- Slides on the sheet beside a cutting blade and so sets how deep the blade goes.
- Datum: the foot of the upright knife spindle, and its axis. The spindle has an M8 x 0.75 outside thread from the foot up to 13 mm.
- The 3 mm blade comes out of the foot, its tip 2.5 mm below it. The tip must be adjustable from 0.5 to 2.5 mm below the sliding face.
- A lock nut, M8 x 0.75 and 4 mm high, holds the setting from above.
- Load: about 7 N down, sliding at 1,200 mm/s over paper, card and cut edges while turning with the knife.
- The nearest fixed part is 16 mm from the axis.
- Set by hand. 120 a year.

Brass C360 slides smoothly on paper, runs freely on a fine steel thread and turns easily, so the nose is turned from bar, tapped and parted off.

The thread does the adjusting: one turn moves the face 0.75 mm. At 8 mm high the nose and its 4 mm lock nut take up 12 mm, which still fits on the 13 mm of thread when the face is level with the spindle's foot, the deepest setting.

The sliding face is a ring from 8 to 12 mm in diameter, 63 mm², so 7 N presses the sheet with only 0.11 MPa. From there a 45 degree slope rises 2 mm to the full 16 mm. It lifts the nose over cut edges where a square corner would catch. The remaining 6 mm of cylinder is the finger grip, 8 mm clear of the nearest part.

The part in OpenSCAD (millimetres):

```openscad
// Depth nose. z = 0 is its sliding face, which is set 0 to 2 mm below the spindle's foot; z points up the spindle's axis.

$fn = 96;

NOSE_D = 16;
NOSE_H = 8;
NOSE_FACE_D = 12;
NOSE_THREAD = 8;

// A solid of revolution about z from [diameter, z] points.
module turned(profile) {
    rotate_extrude()
        polygon([for (p = profile) [p[0] / 2, p[1]]]);
}

turned([
    [NOSE_THREAD, 0],
    [NOSE_FACE_D, 0],
    [NOSE_D, (NOSE_D - NOSE_FACE_D) / 2],
    [NOSE_D, NOSE_H],
    [NOSE_THREAD, NOSE_H]
]);
```
